The jib on our model catamaran isn't tied to any mast or stay: its front edge hangs free between two corners and has to stay straight. Please design a reinforcement for that edge.

The edge is straight and 768 long, measured up from the lower corner. The sail is 0.2 mm cloth in three panels, with taped laps 10 wide centred at 314 and 648. Corner patches already cover the edge from 0 to 32 and from 738 to 768, on both faces. In the strongest wind the edge carries about 10 N of tension. The sail gets soaked and is rolled up after use. One per sail, 40 sails a year.

The tension should cross the two taped seams without pulling them apart, so the reinforcement is one unbroken strip over all three panels.

It runs from 34 to 736, which is 2 short of each corner patch. Butting close instead of overlapping avoids a thick step where the sail is rolled.

The strip is 14.5 wide when cut flat; the program draws it in the curve of the filled sail, where it slants to the sail's chord and covers 14 of it. In 0.2 mm cloth it has a section of 2.9 mm², so even if it took all 10 N alone it would see only 3.5 MPa. It lies flush with the front edge, on one face only, which keeps the edge thin in the wind.

I cut it from self-adhesive cloth by laser. It bends and rolls with the sail, and the cut edge doesn't fray.

The part in FreeCAD (millimetres):

```python
"""Jib luff tape."""

import math
import FreeCAD as App
import Part
from FreeCAD import Vector

CLOTH = 0.2
JIB_DEPTH = 20
JIB_LEECH = ((301, 192), (210, 427), (91, 698), (28, 785))
LUFF_TAPE = (14, 34, 736)


def camber(chord, depth):
    """Half chord and radius of the arc that a sail flies in, from its luff to its clew; it bellies toward +y."""
    return chord / 2, (chord**2 / 4 + depth**2) / (2 * depth)


JIB = camber(JIB_LEECH[0][0], JIB_DEPTH)


def on_sail(sail, x, z, lift=0.0):
    """The point at x, z on the sail's curve, lifted to leeward."""
    half, radius = sail
    y = math.sqrt((radius + lift) ** 2 - (x - half) ** 2) - math.sqrt(radius**2 - half**2)
    return Vector(x, y, z)


def cloth(sail, width, low, high, lift=0.0, thick=CLOTH):
    """A strip along the luff in the sail's curve, from lift to lift + thick."""
    inner = [on_sail(sail, x, low, lift) for x in (0, width / 2, width)]
    outer = [on_sail(sail, x, low, lift + thick) for x in (width, width / 2, 0)]
    profile = Part.Wire([
        Part.Arc(*inner).toShape(),
        Part.LineSegment(inner[2], outer[0]).toShape(),
        Part.Arc(*outer).toShape(),
        Part.LineSegment(outer[2], inner[0]).toShape(),
    ])
    return Part.Face(profile).extrude(Vector(0, 0, high - low))


width, low, high = LUFF_TAPE

result = cloth(JIB, width, low, high, lift=-CLOTH)
Part.show(result)
```
